Four arms of a robot gripper's frame need stiffening, which makes 400 pieces a year. Each arm is a stainless plate, 50 mm wide and 5 mm thick, welded to a hub tube of 50.8 mm outside radius that stands 47 mm high. Measured from the hub's axis, a magnet head hangs on the arm at 214 mm and pulls down with up to 530 N. Its clamping nut reaches in to 193 mm. The plate has two slots for locating the piece, 16.2 x 5.4 mm, centred at 85 and 155 mm. Tool mass matters, and the frame is welded in a jig.

The bending moment falls from the hub to the head, so the rib tapers with it, from 29 mm high at the tube to 4 mm at the tip. It is laser cut from 5 mm stainless 304, which welds well to the stainless plate.

With the plate as its lower flange, the stress at breakaway is about 59 MPa at the hub. It peaks at about 108 MPa near 170 mm, where the rib has become low. That is roughly half the yield of 304. The plate alone would see 415 MPa at the hub.

The rib starts at 50.9 mm, 0.1 mm off the tube, and ends at 190 mm, 3 mm short of the nut. Two tabs, 15 mm long, drop into the slots and set its direction and its place across the arm for welding. Along the arm the slots leave 0.6 mm each way, so the rib is slid inward until it meets the tube, then welded. The tabs are 4 mm deep, so they stay inside the plate's underside.

The model, in FreeCAD:

```python
"""Rib. Lies flat; x counts from the hub's axis."""

import FreeCAD as App
import Part
from FreeCAD import Vector

RIB_T, RIB_H, RIB_TIP_H, RIB_END = 5, 29, 4, 190
TAB_AT = (85, 155)
TAB_L = 15
TAB_H = 4
TUBE_D = 101.6
RIB_GAP = 0.1
RIB_START = TUBE_D / 2 + RIB_GAP

points = [Vector(RIB_START, 0, 0)]
for at in TAB_AT:
    points += [
        Vector(at - TAB_L / 2, 0, 0),
        Vector(at - TAB_L / 2, -TAB_H, 0),
        Vector(at + TAB_L / 2, -TAB_H, 0),
        Vector(at + TAB_L / 2, 0, 0),
    ]
points += [Vector(RIB_END, 0, 0), Vector(RIB_END, RIB_TIP_H, 0), Vector(RIB_START, RIB_H, 0)]

rib = Part.Face(Part.makePolygon(points + [points[0]])).extrude(Vector(0, 0, RIB_T))

result = rib
Part.show(result)
```
